Four of these hold the roof of a quadcopter above its floor, at nose and tail: 12,000 a year.

The two plates' inner faces are 25 mm apart. An M3 screw comes through each plate on the post's axis, reaching 5 mm into the space from below and 5.5 mm from above. Both are tightened to 0.7 N m, and the assembler has only fingers to stop the post turning while the first goes in.

At the tail, two elastic mounts are pushed over each post. Their sleeves have a 5.75 mm bore and cover 0 to 12 mm and 16.5 to 25 mm above the floor. They must grip without glue and not creep round.

The battery can press on the roof with 66 N. Weight counts, as everywhere on this aircraft, and it flies outdoors.

Length is the size that matters: 25 mm, or the roof won't lie flat. The post is turned from 6061-T6 bar and tapped M3 at both ends, 8 mm deep, so neither screw bottoms. A 2.5 mm core hole runs right through, which saves weight and drills both tapping holes on one axis.

Each end is a 6 mm knurled band, 6.3 mm long. It gives fingers a hold during tightening, and the 5.75 mm sleeves stretch over it by 0.25 mm and bite on the knurl.

Between the bands the post narrows to 4.8 mm through short cones, which a sleeve can ride over without catching. Where the threads just reach the waist, π/4 × (4.8² − 3²) = 11 mm² of metal remains. Even if the battery's whole 66 N stood on one post, that would be 6 MPa. The end edges are chamfered 0.3 mm, so the faces sit square on the plates and the sleeves start easily.

The part in CadQuery (millimetres):

```python
"""Long post."""

import cadquery as cq

ARM_T = 5
CLAMP_T = 2.5
LONG_POST = 25
SHORT_POST = LONG_POST - ARM_T - CLAMP_T
M3_CORE = 2.5
POST_D, POST_WAIST, POST_CONE, POST_THREAD, POST_EDGE = 6, 4.8, 1.2, 8, 0.3
POST_BAND = {LONG_POST: 6.3, SHORT_POST: 5.3}  # the ends, drawn smooth; to be knurled, 6 mm over the knurl


def turned(profile):
    """A solid of revolution about Z from (radius, z) points."""
    return cq.Workplane("XZ").polyline(profile).close().revolve(360, (0, 0, 0), (0, 1, 0))


def post_outline(length):
    """(radius, z) of a post from end to end."""
    r, band = POST_D / 2, POST_BAND[length]
    half = [(r - POST_EDGE, 0), (r, POST_EDGE), (r, band), (POST_WAIST / 2, band + POST_CONE)]
    return half + [(radius, length - z) for radius, z in reversed(half)]


length = LONG_POST

result = (
    turned([(0, 0), *post_outline(length), (0, length)])
    .faces(">Z").workplane(origin=(0, 0, 0))
    .hole(M3_CORE)
    .faces(">Z").workplane(origin=(0, 0, 0))
    .cskHole(2 * 1.5, 2 * 1.7, 90, depth=POST_THREAD)
    .faces("<Z").workplane(origin=(0, 0, 0))
    .cskHole(2 * 1.5, 2 * 1.7, 90, depth=POST_THREAD)
)
```
